- The last gear of a toy car's wheel drive turns the wheel's axle. Each car has four; 400,000 a year.
- Datum: gear axis, at the face nearest the car's middle; z toward the wheel; mm.
- Axle: steel, 4.0 thick, knurled from its end at z 0 over the gear's length. The gear must not slip on it.
- Driving gear: acetal, 13 teeth, module 0.5, 20 degrees, shift +0.3, z -3.6 to 4.2, centres 14.55 apart. Reduction 45:13.
- A fixed wall ends at z -0.4; a bush flange begins at z 5.4.
- Case: 15.2 inside radius.
- Torque 0.07 N m at most, at 328 rpm, both ways.
- Grease; no water.

The ratio asks for 45 teeth. At module 0.5 that is 23.3 mm over the tips, well inside the case. Nylon PA6 runs against the acetal pinion, so the pair is of unlike plastics.

At full torque a tooth carries 70 / 11.25 = 6.2 N. Over a 3.5 mm face that is about 10 MPa at the root, low enough for nylon under repeated starts and reversals.

The gear is pressed on the axle's knurl. The bore is 3.95 mm, which gives 0.05 of interference under the knurl. A hub 8 mm thick carries the bore on to z 5.2, so the bore is 5.2 mm long instead of 3.5 and still clears the bush flange by 0.2.

An annular recess, 1.4 mm deep, leaves a 2.1 mm web between hub and rim. It keeps the moulding's sections alike, so that the toothed rim shrinks evenly and stays round. The teeth are drawn straight out of the injection mould.

The part in CadQuery (millimetres):

```python
"""Output gear."""

from math import acos, cos, degrees, pi, radians, sin, tan
import cadquery as cq

PRESS = 0.05
MODULE = 0.5
SHIFT = 0.3
BACKLASH = 0.04
ADDENDA = (1, 1.1)
LARGE_Z = 45
OUTPUT_Y = (31.6, 35.1, 36.8)
AXLE_D = 4


def turned(points):
    """A profile of (radius, height) revolved about the z axis."""
    return cq.Workplane("XZ").polyline(points).close().revolve(360, (0, 0), (0, 1))


def polar(r, angle):
    return r * cos(radians(angle)), r * sin(radians(angle))


def gear_outline(teeth, shift, addendum):
    """Involute teeth of 20 degrees, the first on +x; each flank is an arc through three of its points."""
    pitch, angle = MODULE * teeth / 2, radians(20)
    base, tip, root = pitch * cos(angle), pitch + MODULE * (addendum + shift), pitch - MODULE * (1.25 - shift)

    def involute(r):
        a = acos(min(base / r, 1))
        return tan(a) - a

    def half(r):
        return degrees((pi / 2 + 2 * shift * tan(angle) - BACKLASH / MODULE) / teeth + involute(pitch) - involute(r))

    def at(r, side, tooth):
        return polar(r, 360 * tooth / teeth + side * half(r))

    low = max(base, root)
    middle = (low + tip) / 2
    outline = cq.Workplane("XY").moveTo(*at(root, -1, 0))
    for k in range(teeth):
        if k:
            outline = outline.lineTo(*at(root, -1, k))
        if low > root:
            outline = outline.lineTo(*at(low, -1, k))
        outline = (
            outline.threePointArc(at(middle, -1, k), at(tip, -1, k))
            .lineTo(*at(tip, 1, k))
            .threePointArc(at(middle, 1, k), at(low, 1, k))
        )
        if low > root:
            outline = outline.lineTo(*at(root, 1, k))
    return outline.close()


def bore(d, length):
    """A hole from z = 0 with a lead-in at each end."""
    return turned([(0, 0), (d / 2 + 0.25, 0), (d / 2, 0.25), (d / 2, length - 0.25), (d / 2 + 0.25, length), (0, length)])


def web_recess(z, hub, rim):
    return turned([(hub, z), (rim, z), (rim - 0.2, z - 1.4), (hub + 0.2, z - 1.4)])


wheel, hub, end = [y - OUTPUT_Y[0] for y in OUTPUT_Y]
boss = turned([(0, hub), (4, hub), (4 - (end - hub) * tan(radians(2)), end), (0, end)])

result = (
    gear_outline(LARGE_Z, -SHIFT, ADDENDA[1])
    .extrude(hub - wheel)
    .union(boss)
    .cut(web_recess(hub, 4.2, 9))
    .cut(bore(AXLE_D - PRESS, end))
)
```
